The yoke tilts a display on a barrel and lets it turn to portrait. Datum: middle of the tilt axis, x toward the display. Sizes in mm.

- Barrel: 42 across, 47 wide. At its left end a friction washer, 1.5 thick, bears on the yoke. The middle is open toward the display. A web 4.4 thick, whose edge lies 74 degrees below horizontal, and the opening's upper edge, which rises from 13.2 ahead of the axis and 3.3 above it to 19.5 ahead and 12.4 above, are there to stop the tilt, 20 degrees down and 50 up.
- An M8 × 60 bolt comes from the right, its head seated 26.4 from the middle, and threads into the left side. It presses a hexagonal cup, 21 across flats, which must slide along the axis but not turn.
- Two spring legs of 3.5 wire hang 25 down from the axis, 14.5 ahead of it, and push forward with 7.5 N m in all.
- In front: a 2.5 plate with a 16.4 hole turns on a 41 × 1.5 friction washer. A disc spring, held 1.65 high, and a 2 mm washer follow, with an M8 × 16 screw that must seat hard.

Display moment: 19 N m. 30,000 a year.

Two ears and a front face, die-cast in A380, straddle the barrel. The yoke is 65 mm wide, so the left ear is 7.5 mm thick. A low rib outside it brings the thread to 9.1 mm, of which the bolt fills 8.6 mm. That ear's friction face is square to the axis, and the right ear takes the draft of both. The right ear is broached to a hexagon of 21.2 mm, in which the cup slides without turning.

The front face lies 30.5 mm from the axis. A 16 mm spigot on it is 1.5 + 2.5 + 1.65 = 5.65 mm long. The screw seats its washer on the spigot's end, so the spigot's length sets the disc spring and turning the display cannot loosen the screw. The screw's tip ends 22.2 mm from the axis, just clear of the barrel.

Below the axis, the inner face at 16.25 mm takes the spring legs. A lug in the middle runs in the barrel's opening and stops the tilt at both ends. Pockets in the front face keep the walls even.

The model, in FreeCAD:

```python
"""Tilt yoke."""

from math import cos, radians, sin, tan

import FreeCAD as App
import Part
from FreeCAD import Vector

TILT_DOWN = 20
BARREL_D = 42
BARREL_W = 47
YOKE_W, YOKE_X, RIB_W, RIB_H = 65, 30.5, 15, 1.6
BARREL_WEB, EAR_DRAFT = 2.2, 1.2
CUP_HOLE = 21.2
WASHER_D, WASHER_T, SPIGOT_D = 41, 1.5, 16  # friction washers
WIRE = 3.5
COIL_R = 14.5
RECEIVER_T = 2.5
ROTATE_DISC = (16.3, 31.5, 1.25, 0.4)  # series B, free cone 0.9
ROTATE_DISC_H = ROTATE_DISC[2] + ROTATE_DISC[3]

O = Vector(0, 0, 0)
X = Vector(1, 0, 0)
Y = Vector(0, 1, 0)
Z = Vector(0, 0, 1)


def slope(angle):
    return tan(radians(angle))


SEAT_R = COIL_R + WIRE / 2
LUG_TOP = [(11, -8), (22, -7)]  # the yoke's stop lug runs in the barrel's opening
STOP_ANGLE = -74  # the edge of the barrel's web that ends the tilt downward
LUG_ANGLE = radians(STOP_ANGLE + TILT_DOWN)
LUG_BOTTOM = [(r * cos(LUG_ANGLE), r * sin(LUG_ANGLE)) for r in (13.6, 30)]
EAR_Y = BARREL_W / 2 + WASHER_T
SPIGOT_L = WASHER_T + RECEIVER_T + ROTATE_DISC_H


def prism(points, direction):
    return Part.Face(Part.makePolygon([*points, points[0]])).extrude(direction)


def prism_xy(points, half):
    """An outline in XY, extruded by half to each side."""
    return prism([Vector(x, y, -half) for x, y in points], Vector(0, 0, 2 * half))


def prism_xz(points, half):
    """An outline in XZ, extruded by half to each side."""
    return prism([Vector(x, -half, z) for x, z in points], Vector(0, 2 * half, 0))


def cylinder_y(r):
    return Part.makeCylinder(r, 2 * YOKE_W, Vector(0, -YOKE_W, 0), Y)


def drafted_round(x, r, length, taper, direction=X):
    """A round on the X axis, r at x and narrower toward its end."""
    return Part.makeCone(r, r - length * slope(taper), length, Vector(x, 0, 0), direction)


def drafted_block(width, depth, r, height, taper):
    """A block with round corners, centred on XY and narrower toward the top."""
    d = height * slope(taper)

    def section(half):
        return [(-half, 0), (half, 0), (half - d, height), (d - half, height)]

    x, y = width / 2 - r, depth / 2 - r
    parts = [prism_xz(section(depth / 2), x).rotated(O, Z, 90)]
    for cx, cy, angle in ((x, y, 0), (-x, y, 90), (-x, -y, 180), (x, -y, 270)):
        centre = Vector(cx, cy, 0)
        parts.append(Part.makeCone(r, r - d, height, centre, Z, 90).rotated(centre, Z, angle))
    return prism_xz(section(width / 2), y).multiFuse(parts).removeSplitter()


def yoke_room():
    """Between the ears. The friction face is square to the tilt axis, so the other ear has the draft of both."""
    r, wide = BARREL_D / 2 + 0.5, 44 * slope(2 * EAR_DRAFT)
    ears = prism_xy([(-22, EAR_Y), (-22, -EAR_Y - wide / 2), (22, -EAR_Y + wide / 2), (22, EAR_Y)], 60)
    lug_sides = prism_xy(
        [(5, -BARREL_WEB + 0.7), (24, -BARREL_WEB), (24, BARREL_WEB), (5, BARREL_WEB - 0.7)], 30
    )
    lug = prism_xz([*LUG_TOP, *reversed(LUG_BOTTOM)], BARREL_WEB).common(lug_sides)
    opening = prism_xz(
        [(-r - 1, -60), (SEAT_R, -60), (SEAT_R, 0), (10, 0), (10, 60), (-r - 1, 60)], YOKE_W
    )
    return cylinder_y(r).fuse(opening).common(ears).cut(lug).removeSplitter()


def yoke_pockets():
    corner_pocket = drafted_block(BARREL_D - 8, YOKE_W / 2 - 19, 2, 13, 3).rotated(O, Y, -90)
    corner_y = YOKE_W / 4 + 6.5
    # a ring for the friction washer
    ring = drafted_round(YOKE_X - 14, (WASHER_D + 1.5) / 2, 14, 3)
    inner_pocket = drafted_round(YOKE_X, (WASHER_D - 7.5) / 2, 13, 3, -X)
    hub = drafted_round(YOKE_X - 14, (SPIGOT_D + 3.5) / 2, 14, 3)
    wall = cylinder_y((BARREL_D + 8) / 2)
    return (
        corner_pocket.translated(Vector(YOKE_X, corner_y, 0))
        .fuse(corner_pocket.translated(Vector(YOKE_X, -corner_y, 0)))
        .cut(ring)
        .fuse(inner_pocket)
        .cut(hub)
        .cut(wall)
        .removeSplitter()
    )


def yoke_plan(half):
    end = half - 40 * slope(2)
    return prism_xy(
        [(0, half), (-40, end), (-40, -end), (0, -half), (40, -end), (40, end)], BARREL_D / 2 + 1
    )


def yoke_casting():
    r = BARREL_D / 2
    w = RIB_W / 2 + 0.5
    rib_y, rib_l = YOKE_W / 2 - 3, RIB_H + 3
    # the rib's lower end is square and has the same draft
    rib_end = prism_xz(
        [(rib_y, -r), (rib_y + rib_l, rib_l * slope(6) - r), (rib_y + rib_l, r), (rib_y, r)], r
    ).rotated(O, Z, 90)
    rib = (
        drafted_block(2 * w, 2 * BARREL_D, RIB_W / 2, rib_l, 6)
        .rotated(O, X, -90)
        .translated(Vector(0, rib_y, RIB_W / 2 + 1 - BARREL_D))
        .common(rib_end)
    )
    block = prism_xz([(0, -r), (YOKE_X, 0.5 - r), (YOKE_X, r - 0.5), (0, r)], YOKE_W)
    corners = [
        e for e in block.Edges if e.BoundBox.XMin > YOKE_X - 0.01 and e.BoundBox.YLength > YOKE_W
    ]
    # the round's seam is turned into the block
    profile = block.makeFillet(1, corners).fuse(cylinder_y(r).rotated(O, Y, 90)).removeSplitter()
    # the receiver turns on it, and the screw clamps a washer tight on its end
    spigot = drafted_round(YOKE_X, SPIGOT_D / 2, SPIGOT_L, 2)
    return (
        rib.common(yoke_plan(YOKE_W / 2 + RIB_H))
        .fuse(yoke_plan(YOKE_W / 2))
        .common(profile)
        .cut(yoke_room())
        .cut(yoke_pockets())
        .fuse(spigot)
        .removeSplitter()
    )


tilt_hole = Part.makeCylinder(8 / 2, YOKE_W, O, Y)
cup_r = CUP_HOLE / 3**0.5
cup_hole = prism(
    [Vector(cup_r * sin(radians(a)), 0, cup_r * cos(radians(a))) for a in range(0, 360, 60)],
    Vector(0, -YOKE_W, 0),
)  # the tilt cup slides in this ear
spigot_hole = Part.makeCylinder(8 / 2, YOKE_X, Vector(BARREL_D / 2 - 1, 0, 0), X)

result = yoke_casting().cut(tilt_hole).cut(cup_hole).cut(spigot_hole).removeSplitter()
Part.show(result)
```
